Single-use 384-well plate that labs fill, seal, stack and freeze. Positions are from the left and back edges.

- Footprint 127.76 x 85.48 mm, unbroken; height 14.1 to 14.6 mm.
- Foot flange 2.41 mm high, reaching 1.27 mm or more beyond a body of 122.5 to 124.5 by 80.5 to 82.3 mm.
- Square V-bottomed wells, 24 x 16 at 4.5 mm pitch, the first at 12.13 and 8.99 mm. Each holds 120 µL, 0.5 mm below the rim.
- Flat sealing land between wells, 0.7 mm or more.
- Stacks on its own kind over 0.3 mm film.
- A sealer presses the rims with 1.5 kN against a centred pad, 120 x 78 mm, standing 3 mm proud.
- Grip 20 N; spun full at 4,000 x g on a flat floor; 55 g at most empty.
- Bears DMSO, ethanol, -80 °C, and 121 °C steam when empty.
- Orientation visible.
- 500,000 a year; straight-opening tool.

Volume and sealing land compete for each 4.5 mm of pitch. Square mouths of 3.7 mm leave 0.8 mm of land and, at 11.85 mm deep with 1° of draft, hold about 134 µL to the brim.

The plate is injection moulded, drafted for straight pull, in medical polypropylene, which bears DMSO; steam may warp it.

Shared well walls form a stiff block. A hollow border with 1.3 mm walls and 16 ribs joins it to the foot; mass is 49 g. On a bare floor, 4,000 x g leaves it no margin.

Under each well is a 1.2 mm flat, 1.8 mm up. The 384 flats total 434 mm², so the sealer causes 3.5 MPa. The ribs end 0.2 mm higher, so the pad meets the flats first. At 4,000 x g the carrier needs such a pad too, centred, 120 x 78 mm and 3 mm high: the full plate, 95 g, then puts 3.7 kN on the flats, or 8.6 MPa, well below the resin's yield at about 30 MPa, and the border no longer carries the block.

A 1 mm recess in the foot takes the next plate's deck, centred by six nubs, and leaves 0.5 mm over its rims for film. Two cut corners above the flange show orientation.

The part in build123d (millimetres):

```python
"""Plate, centred on the origin and standing on Z = 0, with its left towards -X and its back towards +Y."""

from math import radians, tan
from build123d import *

LENGTH, WIDTH, CORNER_R = 127.76, 85.48, 3.18  # ANSI/SLAS 1 footprint
HEIGHT = 14.4  # ANSI/SLAS 2, over the rims
FLANGE_H, LEDGE = 2.41, 1.8  # ANSI/SLAS 3 short flange
SKIRT_L, SKIRT_W, SKIRT_R = LENGTH - 2 * LEDGE, WIDTH - 2 * LEDGE, 1.6
RIM_H = 0.3  # sealing rims above the deck
LOBE_D = 2.2  # round lobes at the four corners of the rims
DECK_Z = HEIGHT - RIM_H
KEY, SHELF_Z = 8.7, 7  # cut corners at P1 and P24, and the shelves that they end on
WALL, EDGE_R = 1.3, 0.3  # deck, skirt and foot, which carry the full plate in a centrifuge
DRAFT = 1  # degrees
COLUMNS, ROWS, PITCH = 24, 16, 4.5  # ANSI/SLAS 4: centred, so A1 is 12.13 from the left and 8.99 from the back
MOUTH, MOUTH_R = 3.7, 0.5
BLOCK_WALL = 1  # outside the outer wells
WELL_DEPTH = 11.85  # takes 130 microlitres, or 120 as ice, 0.3 under the rim
CONE_SLOPE, TIP_D = 35, 0.4  # V-bottom of 110 degrees
FLOOR = 0.75  # under the tip of the V
PAD_D = 1.2  # flat under each well, which bears on a carrier's floor or a sealer's adaptor
BOTTOM_Z = HEIGHT - WELL_DEPTH
BLOCK_L = (COLUMNS - 1) * PITCH + MOUTH + 2 * BLOCK_WALL
BLOCK_W = (ROWS - 1) * PITCH + MOUTH + 2 * BLOCK_WALL
PAD_Z, BLOCK_Z = BOTTOM_Z - FLOOR, 2.7
STUB_D = 4  # blank of the cone under each well
DIMPLE_D, DIMPLE_H = 2, 0.6  # the gate's scar, sunk into the middle crossing under the block
SIDE_RIBS, SIDE_RIB_PITCH = 5, 5 * PITCH
END_RIBS, END_RIB_PITCH = 3, 6 * PITCH
RIB_ROOT, RIB_DRAFT, RIB_R = 1.2, 0.5, 0.25
RIB_Z = 2  # the ribs end above the flats of the wells, so a support of any size meets the wells first
RIB_RELIEF = 35  # slope of their ends up to the block
RECESS_H = 1  # takes the deck of the plate below, whose rims stay 0.5 under the wells
NUB_H, NUB_R = 0.5, 8  # centre that deck in the recess
NUB_LEAD = 0.25  # lead-in at the foot of the nubs, which are upright above it


def slope(angle):
    return tan(radians(angle))


def level(z):
    return Plane.XY.offset(z)


def tapered_prism(length, width, radius, top, bottom):
    """Round-cornered prism that narrows downward by the draft."""
    with BuildPart() as part:
        with BuildSketch(level(top)):
            Rectangle(length, width)
        extrude(amount=bottom - top)
        draft(faces().filter_by(Plane.XY, reverse=True), level(top), -DRAFT)
        fillet(edges().filter_by(Plane.XY, reverse=True), radius)
    return part.part


def body():
    """Deck and skirt with the two cut corners, and the well block that hangs in them."""
    block = tapered_prism(BLOCK_L, BLOCK_W, MOUTH_R + BLOCK_WALL, DECK_Z, BLOCK_Z)
    with BuildPart() as part:
        with BuildSketch(level(RECESS_H)):
            RectangleRounded(SKIRT_L, SKIRT_W, SKIRT_R)
        extrude(amount=DECK_Z - RECESS_H, taper=DRAFT)
        with BuildSketch(level(DECK_Z)):
            with Locations((-SKIRT_L / 2, -SKIRT_W / 2), (SKIRT_L / 2, -SKIRT_W / 2)):
                RegularPolygon(KEY, 4)
        extrude(amount=SHELF_Z - DECK_Z, taper=DRAFT, mode=Mode.SUBTRACT)
        offset(amount=-WALL, openings=faces().sort_by(Axis.Z)[0], kind=Kind.INTERSECTION)
        add(block)
        # Blends round the deck, the cut corners and the shelves
        fillet([edge for edge in edges() if edge.bounding_box().min.Z > SHELF_Z - WALL / 2], EDGE_R)
        # The block's top stands above the deck as the sealing rims
        with BuildSketch(level(DECK_Z)):
            RectangleRounded(BLOCK_L, BLOCK_W, MOUTH_R + BLOCK_WALL)
            with GridLocations(BLOCK_L, BLOCK_W, 2, 2):
                Circle(LOBE_D / 2)
        extrude(amount=RIM_H, taper=DRAFT)
    return part.part


def flange():
    """Stepped foot, with the stacking recess and its six nubs."""
    nub_offset = NUB_R - NUB_H - WALL
    nubs = [(x, y) for x in (-SIDE_RIB_PITCH, SIDE_RIB_PITCH) for y in (-WIDTH / 2 - nub_offset, WIDTH / 2 + nub_offset)]
    nubs += [(-LENGTH / 2 - nub_offset, 0), (LENGTH / 2 + nub_offset, 0)]
    with BuildPart() as nub:
        with BuildSketch():
            Circle(NUB_R)
        extrude(amount=RECESS_H, taper=-DRAFT)
        chamfer(edges().sort_by(Axis.Z)[0], NUB_LEAD)
    with BuildPart() as recess:
        with BuildSketch():
            RectangleRounded(LENGTH - 2 * WALL, WIDTH - 2 * WALL, CORNER_R - WALL)
        extrude(amount=RECESS_H, taper=DRAFT)
        with Locations(nubs):
            add(nub.part, mode=Mode.SUBTRACT)
        fillet(edges().group_by(Axis.Z)[-1], RIB_R)
    with BuildPart() as part:
        with BuildSketch():
            RectangleRounded(LENGTH, WIDTH, CORNER_R)
        extrude(amount=FLANGE_H, taper=DRAFT)
        fillet(edges().group_by(Axis.Z)[-1], EDGE_R)
        add(recess.part, mode=Mode.SUBTRACT)
        with BuildSketch(level(RECESS_H)):
            RectangleRounded(SKIRT_L - WALL, SKIRT_W - WALL, SKIRT_R - WALL / 2)
        extrude(amount=FLANGE_H, mode=Mode.SUBTRACT)
    return part.part


def ribs():
    """Webs between skirt and well block, which tie the foot of the skirt to the block."""
    height = DECK_Z - WALL / 2 - RIB_Z
    spread = 2 * (BLOCK_Z - RIB_Z) / slope(RIB_RELIEF) - BLOCK_WALL
    with BuildPart() as part:
        for plane, count, pitch, span in [(Plane.XZ, SIDE_RIBS, SIDE_RIB_PITCH, SKIRT_W),
                                          (Plane.YZ, END_RIBS, END_RIB_PITCH, SKIRT_L)]:
            with BuildSketch(plane):
                with Locations((0, RIB_Z + height / 2)), GridLocations(pitch, 0, count, 1):
                    Trapezoid(RIB_ROOT, height, 90 - RIB_DRAFT, rotation=180)
            extrude(amount=(span - WALL) / 2, both=True)
        with BuildSketch(level(RIB_Z)):
            Rectangle(BLOCK_L + spread, BLOCK_W + spread)
        extrude(amount=BLOCK_Z - RIB_Z, taper=90 - RIB_RELIEF, mode=Mode.SUBTRACT)
    return part.part


def v_bottom(blank, tip_d, tip_z):
    """The blank, pointed to a cone that opens upward from a blunt tip on its lower face."""
    flank = [(r, tip_z + (r - tip_d / 2) * slope(CONE_SLOPE)) for r in (tip_d / 4, PITCH / 2)]
    with BuildPart() as waste:
        with BuildSketch(Plane.XZ):
            Polygon(flank[0], (PITCH / 2, tip_z - FLOOR), flank[1], align=None)
        revolve(axis=Axis.Z)
    with BuildPart() as part:
        add(blank)
        add(waste.part.transform_geometry(Matrix()), mode=Mode.SUBTRACT)  # an exact cone, held as a spline face
    return part.part


well = v_bottom(tapered_prism(MOUTH, MOUTH, MOUTH_R, HEIGHT, BOTTOM_Z), TIP_D, BOTTOM_Z)
with BuildPart() as stub:
    with BuildSketch(level(PAD_Z)):
        Circle(STUB_D / 2)
    extrude(amount=BLOCK_Z - PAD_Z)
well_tip = v_bottom(stub.part, PAD_D, PAD_Z)  # repeats the V under the block for an even floor
with BuildPart() as plate:
    add(body())
    add(flange())
    fillet(edges(Select.NEW), EDGE_R)
    add(ribs())
    fillet([edge for edge in edges(Select.NEW) if edge.center().Z > SHELF_Z], RIB_R)
    with Locations((0, 0, BLOCK_Z + DIMPLE_H / 2)):
        Cone(DIMPLE_D / 2, 0, DIMPLE_H, mode=Mode.SUBTRACT)
    with GridLocations(PITCH, PITCH, COLUMNS, ROWS):
        add(well_tip)
        add(well, mode=Mode.SUBTRACT)

result = plate.part
```
